The fingers close this handle to lock a pair of filter pliers. It pushes the jaw through one pin and is backed by a link on another. Datum: the jaw pin at (0, 0), x toward the tail, y toward the other handle.

What it meets:
- the jaw's heel, 7.85 mm thick, on a 5.9 mm pin at (0, 0);
- the link, 5 mm thick, on a 5.9 mm pin at (24.8, 10.4). Both pins end in a 5.1 mm tenon in the far side;
- a release lever, 8.6 mm wide, on a 3 mm rivet at (73, 6.4). Its nose rests on this part at about (56, 2.5), and its tail, 11.4 mm wide, swings down 16.5 degrees;
- the link's heel, about 10 mm from the link's pin, which must land on this part when the handle has opened 45 degrees.

Loads are 6.1 kN between the two pins and 180 N of squeeze, by fingers 60 to 125 mm behind the datum. Oily, damp use. Make 20,000 a year.

Everything this handle meets lies inside it, so it is a channel, open toward the other handle. I press it from 2 mm 16MnCr5, then case harden and nickel it. Each wall takes half of 6.1 kN, which on the 5.1 mm hole is 300 MPa of bearing.

The width follows the contents: 12 mm outside astride the jaw, 9.2 mm at the link and 13 mm at the lever, so the gaps inside are 8, 5.2 and 9 mm. The link's narrow waist keeps it from leaning. The step between the first two widths slopes, so that the press can form it.

The floor does two jobs: the lever's nose lies on it, and the link's heel meets it to end the opening. Toward the tail the walls fall away to a shallow rounded spoon, 13.4 mm wide, which gives the lever's tail room. At each main pin one wall has a 6 mm hole for the shoulder and the other 5.1 mm for the tenon.

CAD program (CadQuery, mm):

```python
"""Moving handle."""

import math
from itertools import pairwise
import cadquery as cq


def polar(start, length, angle):
    return start[0] + length * math.cos(math.radians(angle)), start[1] + length * math.sin(math.radians(angle))


def seen_from(origin, point):
    return point[0] - origin[0], point[1] - origin[1]


ORIGIN = (0, 0)
B = (-4.2, -28)  # this handle on the jaw: the datum. B, C and E are measured from the jaw's pivot in the other handle
C = (20.6, -17.6)  # link in this handle, 0.75 past the line from B to the centre of the link's far end
E = (68.8, -21.6)  # release lever
RIVET_HOLE, SMALL_HOLE = 5.1, 3.2  # a 5 mm shank swells to fill its hole as it is set
PIVOT_HOLE = 6
JAW_T = 8
TANG_PLAY = 0.2  # in the other handle; here it only goes into the length of the hole cutters
FIXED_SHEET, FORM_DEPTH = 2.5, 50  # the other handle's sheet, and the depth of this one's form before its rim is trimmed
CHEEKS = JAW_T + TANG_PLAY + 2 * FIXED_SHEET
SHEET = 2
FORK, WAIST, BELLY, TAIL_W = JAW_T + 2 * SHEET, 9.2, 13, 13.4  # widths
LEAN = 12  # of the step behind the cheeks, and of the press's stroke
MOVING_BACK = (
    cq.Workplane("XY")
    .spline(
        [(13.7, -5.2), (27, -1.6), (42, 1), (64, -0.8), (84, -4.6), (105, -8), (127, -9)],
        tangents=[polar(ORIGIN, 1, LEAN), (1, 0)],
    )
    .val()
)
MOVING_RIM = [(-2.8, 5.5), (10, 11.5), (22.5, 16.5), (32.5, 16.8), (53, 13.5), (69, 12), (79, 8), (89, 1.7), (99, -2.6), (114, -4.2), (120, -4.8), (125, -7.5)]
MOVING_NOTCH, CHEEK_R, TAIL_END = [(11.7, -12), (9.7, -3.8), (1.7, -6.3)], 6.4, (124, -8)
MOVING_SECTIONS = [(x, width, radius, FORM_DEPTH) for x, width, radius in [(34, WAIST, 4.5), (64, BELLY, 5), (80, BELLY, 5), (114, 16, 7.9)]]
CHEEK_STEPS = [(0, WAIST, 0), (2.5, FORK, 0), (4, FORK, 0), (7, FORK, 4), (24, FORK, 4)]  # ahead of the back, width, drop
MOVING_PIVOTS, LEVER_PIVOT = [ORIGIN, seen_from(B, C)], seen_from(B, E)


def across(point, lean):
    """The upright plane through a point that looks along the direction lean."""
    return cq.Plane(
        cq.Vector(point),
        cq.Vector(polar(ORIGIN, 1, lean + 90)),
        cq.Vector(polar(ORIGIN, 1, lean)),
    )


def blend(sections, x):
    """Width, corner radius and depth at x, eased from one section to the next."""
    for (x0, *near), (x1, *far) in pairwise(sections):
        if x <= x1:
            ease = (1 - math.cos(math.pi * max(x - x0, 0) / (x1 - x0))) / 2
            return [a + (b - a) * ease for a, b in zip(near, far)]
    return sections[-1][1:]


def rounded(plane, centre, depth, width, radius):
    """The outline of a rounded rectangle about a centre given in the plane's own coordinates."""
    face = cq.Face.makePlane(width, depth)
    face = face.fillet2D(radius, face.Vertices())
    return face.moved(plane.location * cq.Location(cq.Vector(*centre))).outerWire()


def trough(back, sections, side, wall, lean=0, count=24):
    """What a channel bounds, outside (wall 0) or inside. With side 1 it opens toward +y, turned by lean."""
    outlines = []
    for k in range(count + 1):
        plane = across(back.positionAt(k / count), lean)
        width, radius, depth = blend(sections, plane.origin.x)
        floor = wall / plane.zDir.dot(back.tangentAt(k / count))
        outlines.append(
            rounded(plane, (side * depth / 2, 0, 0), depth - 2 * floor, width - 2 * wall, radius - wall)
        )
    return cq.Workplane(obj=cq.Solid.makeLoft(outlines))


def round_tail(end, width, lean=0, length=150):
    """A channel's trim, seen along the press's stroke."""
    return cq.Workplane(across(end, lean + 90)).center(length / 2, 0).slot2D(length, width)


def pivot_holes(*places):
    """Through both walls of a channel: the near one takes a rivet's shoulder, the far one its tenon."""
    shoulders = cq.Workplane("XY").pushPoints(places).circle(PIVOT_HOLE / 2).extrude(CHEEKS)
    tenons = cq.Workplane("XY").pushPoints(places).circle(RIVET_HOLE / 2).extrude(CHEEKS, both=True)
    return shoulders.union(tenons)


def moving_form(wall):
    """The moving handle's trough, stepped out to flat cheeks at the front."""
    front, (_, _, radius, depth) = across(MOVING_BACK.positionAt(0), LEAN), MOVING_SECTIONS[0]
    outlines = [
        rounded(front, (depth / 2 - drop, 0, -ahead), depth - 2 * wall, width - 2 * wall, radius - wall)
        for ahead, width, drop in CHEEK_STEPS
    ]
    cheeks = cq.Workplane(obj=cq.Solid.makeLoft(outlines, True))
    return cheeks.union(trough(MOVING_BACK, MOVING_SECTIONS, 1, wall, LEAN))


profile = (
    cq.Workplane("XY")
    .spline(MOVING_RIM)
    .polyline([(MOVING_RIM[-1][0], MOVING_NOTCH[0][1]), *MOVING_NOTCH], includeCurrent=True)
    .radiusArc(MOVING_RIM[0], CHEEK_R)
    .close()
    .extrude(TAIL_W, both=True)
)

handle = (
    moving_form(0)
    .cut(moving_form(SHEET))
    .intersect(profile)
    .intersect(round_tail(TAIL_END, TAIL_W, LEAN).extrude(FORM_DEPTH, both=True))
    .cut(pivot_holes(*MOVING_PIVOTS))
    .cut(cq.Workplane("XY").pushPoints([LEVER_PIVOT]).circle(SMALL_HOLE / 2).extrude(CHEEKS, both=True))
)

result = handle
```
